Needed at 400,000 a year, the underside of a toy quadcopter's folding arm is its landing foot, closes in the motor and its two 0.5 mm leads, and works a click stop. From the pivot axis and the joint with the arm's upper half (z 0, angles from the beam), the motor's 6 mm can ends at z -7.8, 16.8 mm out, and the ground is at z -18.4; a 3 mm post passes the hub above a fixed face at z -4.2, and a sprung pawl waits 4.75 mm out at 236°, or 126° once folded by 110°, when a second stop, from 5.5 mm out, stands at 30°. The upper half has a catch 2 mm wide, 4.9 mm beyond the motor's axis, top at z 1.95, a channel 1.3 mm wide in its beam and a 5.2 mm sleeve round the post down to z -1.9; a guard clips round the motor at 4.1 mm radius from z -2.6 to -6.8, with a 3.8 mm gap toward the beam and its rim dipped to z -3.3 below the catch, and the motor end takes 21 N upward, or 20 N sideways against a stop 6.15 mm out.

Snap, cams and foot all ask for a tough, stiff plastic, so this is an ABS moulding parted at the plane of the halves.

A strap 1.0 mm thick springs 0.3 mm over the catch. With legs 4.5 mm long the strain is 1.5 × 1.0 × 0.3 / 4.5² = 2.2 %, acceptable for a snap that is closed once.

Two cams stand out from the hub. The open one rises to 5.25 mm and has a steep 50° flank, on which the pawl presses the arm against its stop. The folded one is a gentler hump. A floor in the hub is a second bearing on the post, with an open sector for the leads.

The beam is 3.6 mm wide: 20 N at 10.65 mm from the stop, over 8.2 mm³, is 26 MPa. The pod's peg, 1.5 mm at its tip, sees 12 MPa under 21 N. Two pips, 0.22 mm high, keep the guard from sliding down.

The part in CadQuery (millimetres):

```python
"""Arm bottom. Here z = 0 is the ground; the joint with the upper half, from which the brief measures, is at z = 18.4."""

import math
import cadquery as cq

WALL = 1.0
RIB_T = 1.2
DRAFT = 1.0
SLIGHT_DRAFT, LEAST_DRAFT = 0.6, 0.5
SHUT_OFF = 4  # the angle at which a mould's steel shuts on steel
INSIDE_R = 0.4
ARM_LENGTH = 16.8
FOLD = 110
SEAM_Z = 17.4
WAIST_Z0 = 14.2
CAP_Z0 = 22.2
BAND_Z0 = 15.1
DOG_R = 5.8
DOG_ANGLE = 30
POST_D = 3.1
POST_PLAY = 0.15
HUB_PLAY = 0.1
PAWL_ANGLE = 236
CAM_Z0, CAM_Z1 = BAND_Z0, SEAM_Z - 0.2
OPEN_CREST, OPEN_RAMP_R, OPEN_FLANK, OPEN_PAST = 5.25, 4.2, 50, 4
FOLDED_CREST, FOLDED_CAM_R, FOLDED_PAST = 5.15, 1.6, 11
HUB_R = 4.8
ARM_Z0 = WAIST_Z0 + HUB_PLAY
ARM_SEAM_Z = 18.4
BEAM_W, CHANNEL_W = 3.6, 1.3
SLEEVE_D = 5.2
HUB_FLOOR_Z0, HUB_FLOOR_Z1, HUB_OPENING = 15.2, 16.3, (-25, 75)
TONGUE_X, TONGUE_T, TONGUE_H, HALVES_PLAY = 7.0, 1.2, 1.1, 0.1
POD_R, POD_Z1, POD_ROOF = 4.2, 26.8, 1.2
POD_KNEE_Z, POD_Z0, POD_TIP_R = 9.2, 4.4, 2.8
PEG_D = 1.8
DUCT_REACH, DUCT_Z0 = 5.5, 7.7
LOOP_X, LOOP_W, LOOP_T, LOOP_GAP = 4.6, 4.7, 1.0, 2.3
LOOP_Z0, LOOP_ROOT_Z, CATCH_Z, LOOP_Z1 = 15.1, 16.0, 20.35, 21.5
CATCH_PLAY = 0.15
MOTOR_D = 6.0
MOTOR_LENGTH = 15.0
MOTOR_Z1 = POD_Z1 - POD_ROOF
MOTOR_Z0 = MOTOR_Z1 - MOTOR_LENGTH
MOTOR_PLAY = 0.1
MOTOR_END_PLAY = 0.3
COLLAR_Z0 = 11.6
PIP_R, PIP_H, PIP_Z = 0.9, 0.22, COLLAR_Z0 - 0.6
PIP_LANE_W = 1.4


def polar(radius, angle):
    return radius * math.cos(math.radians(angle)), radius * math.sin(math.radians(angle))


def lean(height, draft=DRAFT):
    """How far a drafted wall leans over that height."""
    return height * math.tan(math.radians(draft))


def level(z):
    return cq.Workplane("XY", origin=(0, 0, z))


def drafted(plan, z0, z1, draft=DRAFT):
    """The plan, drawn at z0, at its full size there, tapering up or down toward z1."""
    body = plan.extrude(abs(z1 - z0), taper=draft)
    return body.mirror("XY", (0, 0, z0)) if z1 < z0 else body


def block(x0, x1, y0, y1, z0, z1, draft=DRAFT):
    """A block that has its full size at z0 and tapers toward z1."""
    plan = level(z0).moveTo((x0 + x1) / 2, (y0 + y1) / 2).rect(x1 - x0, y1 - y0)
    return drafted(plan, z0, z1, draft)


def drum(radius, z0, z1, draft=DRAFT):
    """A cylinder about z that has its full radius at z0 and tapers toward z1."""
    return (
        cq.Workplane("XZ")
        .polyline([(0, z0), (radius, z0), (radius - lean(abs(z1 - z0), draft), z1), (0, z1)])
        .close()
        .revolve(360, (0, 0, 0), (0, 1, 0))
    )


def turned(solid, angle):
    return solid.rotate((0, 0, 0), (0, 0, 1), angle)


def post_radius(z):
    return POST_D / 2 - lean(CAP_Z0 - z, SLIGHT_DRAFT)


AT_MOTOR = (ARM_LENGTH, 0, 0)


def hub_dog(z):
    """The ridge at the beam's root that meets the body when the arm is folded, from the seam to z."""
    plan = (
        level(ARM_SEAM_Z)
        .polyline([(HUB_R / 2, 0), (DOG_R, 0), polar(DOG_R, DOG_ANGLE), polar(HUB_R / 2, DOG_ANGLE)])
        .close()
    )
    return drafted(plan, ARM_SEAM_Z, z, SLIGHT_DRAFT)


def pod_radius(z):
    """The lower pod's radius at that height."""
    return POD_R - lean(ARM_SEAM_Z - z, SLIGHT_DRAFT)


def pip_lane():
    """Above each pip the mould's other half comes down a shallow lane in the pod, so that the pip is no undercut."""
    flare = lean(ARM_SEAM_Z - PIP_Z, SHUT_OFF)
    return block(POD_R - WALL / 2 - flare, POD_R + 2 * PIP_H + flare, -PIP_LANE_W / 2 - flare, PIP_LANE_W / 2 + flare, ARM_SEAM_Z, PIP_Z, SHUT_OFF)


def cams():
    """The detent's cams. Open, the pawl rests on the steep flank behind a long ramp and presses the arm on its stop; folded, on a gentle hump."""
    ramp_x = OPEN_CREST - OPEN_RAMP_R
    crest = (OPEN_CREST, 0)
    flank_x, flank_y = polar(OPEN_RAMP_R, 2 * OPEN_FLANK)
    back_x, back_y = polar(OPEN_RAMP_R, OPEN_FLANK + 180)
    flank_end = (ramp_x + flank_x, flank_y)
    open_plan = (
        cq.Sketch()
        .segment(crest, flank_end)
        .arc(flank_end, (ramp_x + back_x, back_y), crest)
        .assemble()
        .vertices(">X")
        .fillet(0.3)
        .reset()
    )
    open_cam = level(CAM_Z0).placeSketch(open_plan).extrude(CAM_Z1 - CAM_Z0)
    folded_cam = (
        level(CAM_Z0)
        .moveTo(*polar(FOLDED_CREST - FOLDED_CAM_R, PAWL_ANGLE - FOLD + FOLDED_PAST))
        .circle(FOLDED_CAM_R)
        .extrude(CAM_Z1 - CAM_Z0)
    )
    return turned(open_cam, PAWL_ANGLE - OPEN_PAST).union(folded_cam)


def arm_bottom_skin():
    tip = PEG_D / 2 - lean(POD_Z0, 2)
    outline = cq.Sketch().polygon([
        (0, 0), (tip, 0), (PEG_D / 2, POD_Z0), (POD_TIP_R, POD_Z0),
        (pod_radius(POD_KNEE_Z), POD_KNEE_Z), (POD_R, ARM_SEAM_Z), (0, ARM_SEAM_Z), (0, 0),
    ])
    for corner, radius in (((tip, 0), 0.5), ((PEG_D / 2, POD_Z0), 0.5), ((POD_TIP_R, POD_Z0), 0.6), ((POD_R, POD_KNEE_Z), 6)):
        outline = outline.vertices(cq.selectors.NearestToPointSelector((*corner, 0))).fillet(radius).reset()
    pod = cq.Workplane("XZ").placeSketch(outline).revolve(360, (0, 0, 0), (0, 1, 0))
    # The guard's collar snaps over two pips
    lane = pip_lane().cut(drum(pod_radius(PIP_Z) - 0.02, PIP_Z, ARM_SEAM_Z, LEAST_DRAFT))
    for angle in (90, 270):
        pod = pod.cut(turned(lane, angle))
    pip_y = pod_radius(PIP_Z) + PIP_H - PIP_R
    pod = pod.union(level(PIP_Z).pushPoints([(0, pip_y), (0, -pip_y)]).sphere(PIP_R))

    duct_y = BEAM_W / 2 - lean(ARM_SEAM_Z - ARM_Z0, SLIGHT_DRAFT)
    return (
        pod.translate(AT_MOTOR)
        .union(drum(HUB_R, ARM_SEAM_Z, ARM_Z0, SLIGHT_DRAFT))
        .union(block(0, ARM_LENGTH, -BEAM_W / 2, BEAM_W / 2, ARM_SEAM_Z, ARM_Z0, SLIGHT_DRAFT))
        .union(hub_dog(ARM_Z0))
        .union(cams())
        .union(block(ARM_LENGTH - DUCT_REACH, ARM_LENGTH, -duct_y, duct_y, ARM_Z0, DUCT_Z0, SLIGHT_DRAFT))
    )


def pod_loop():
    """The strap on the pod's outer side that snaps over the upper half's catch."""
    x0, x1 = ARM_LENGTH + LOOP_X, ARM_LENGTH + LOOP_X + LOOP_T
    return (
        block(x0, x1, -LOOP_W / 2, LOOP_W / 2, LOOP_ROOT_Z, LOOP_Z1, 0)
        .edges("|X and >Z")
        .fillet(0.8)
        .union(block(ARM_LENGTH + MOTOR_D / 2, x1, -LOOP_W / 2, LOOP_W / 2, LOOP_Z0, LOOP_ROOT_Z, 0))
        .edges("|Y and >X and <Z")
        .fillet(0.6)
        .cut(block(ARM_LENGTH, x1 + 1, -LOOP_GAP / 2, LOOP_GAP / 2, LOOP_Z0, CATCH_Z + CATCH_PLAY, DRAFT))
    )


def under_hub_floor():
    return drum(HUB_R - WALL, ARM_Z0, HUB_FLOOR_Z0)


def hub_floor():
    """The lower half's own bearing on the post, behind the cams. The leads pass down through its open sector."""
    start, end = HUB_OPENING
    thickness = HUB_FLOOR_Z1 - HUB_FLOOR_Z0
    opening = (
        level(HUB_FLOOR_Z0)
        .polyline([(0, 0)] + [polar(2 * HUB_R, angle) for angle in (start, (start + end) / 2, end)])
        .close()
        .extrude(thickness)
    )
    bore = post_radius(HUB_FLOOR_Z1) + POST_PLAY / 2
    return (
        level(HUB_FLOOR_Z0)
        .circle(HUB_R - WALL / 2)
        .extrude(thickness)
        .cut(opening)
        .cut(drum(bore, HUB_FLOOR_Z1, HUB_FLOOR_Z0, SLIGHT_DRAFT))
        .cut(cq.Workplane(obj=cq.Solid.makeCone(bore - 0.05, bore + 0.25, 0.3, cq.Vector(0, 0, HUB_FLOOR_Z1 - 0.3))))
    )


def hub_rib():
    """Stands against the upper half's sleeve, so that the loop can't slide off its catch."""
    return (
        block(WALL / 2 - HUB_R, -SLEEVE_D / 2, -RIB_T / 2, RIB_T / 2, HUB_FLOOR_Z1, ARM_SEAM_Z - 0.3, LEAST_DRAFT)
        .faces(">Z")
        .edges(">X")
        .chamfer(0.3)
    )


def arm_bottom_room():
    """Room for the motor and its leads. Three ribs just under the end cap catch the motor if it is pushed down."""
    bore = (MOTOR_D + MOTOR_PLAY) / 2
    pod = (
        cq.Workplane("XZ")
        .polyline([
            (0, POD_Z0 + WALL), (POD_TIP_R - 0.8, POD_Z0 + WALL), (bore, POD_KNEE_Z),
            (bore + lean(ARM_SEAM_Z - POD_KNEE_Z, LEAST_DRAFT), ARM_SEAM_Z), (0, ARM_SEAM_Z),
        ])
        .close()
        .revolve(360, (0, 0, 0), (0, 1, 0))
    )
    rib = block(POD_TIP_R - 1, POD_R, -RIB_T / 2, RIB_T / 2, POD_Z0, MOTOR_Z0 - MOTOR_END_PLAY, SLIGHT_DRAFT)
    for angle in (0, 120, 240):
        pod = pod.cut(turned(rib, angle))

    channel = (
        block(0, ARM_LENGTH, -CHANNEL_W / 2, CHANNEL_W / 2, ARM_SEAM_Z, ARM_Z0 + WALL, SLIGHT_DRAFT)
        .faces("<Z")
        .edges()
        .fillet(INSIDE_R)
    )
    duct = (
        block(ARM_LENGTH - DUCT_REACH + WALL, ARM_LENGTH, 0.04 - CHANNEL_W / 2, CHANNEL_W / 2 - 0.04, ARM_Z0 + WALL + INSIDE_R, DUCT_Z0 + WALL, SLIGHT_DRAFT)
        .faces("<Z")
        .edges()
        .fillet(INSIDE_R)
    )
    return (
        drum(HUB_R - WALL, ARM_SEAM_Z, HUB_FLOOR_Z0, SLIGHT_DRAFT)
        .union(under_hub_floor())
        .union(pod.translate(AT_MOTOR))
        .union(channel)
        .union(duct)
    )


def make_arm_bottom():
    # The tongue sets the upper half in line
    tongue_root = block(TONGUE_X, TONGUE_X + TONGUE_T, -BEAM_W / 2 + WALL / 2, BEAM_W / 2 - WALL / 2, ARM_Z0 + WALL / 2, ARM_SEAM_Z, SLIGHT_DRAFT)
    tongue = (
        block(TONGUE_X + 0.05, TONGUE_X + TONGUE_T - 0.05, HALVES_PLAY - CHANNEL_W / 2, CHANNEL_W / 2 - HALVES_PLAY, ARM_SEAM_Z, ARM_SEAM_Z + TONGUE_H, 0)
        .edges("|X and >Z")
        .chamfer(0.25)
    )
    return (
        arm_bottom_skin()
        .union(pod_loop())
        .cut(arm_bottom_room())
        .union(hub_floor())
        .union(hub_rib())
        .union(tongue_root)
        .union(tongue)
    )


result = make_arm_bottom()
```
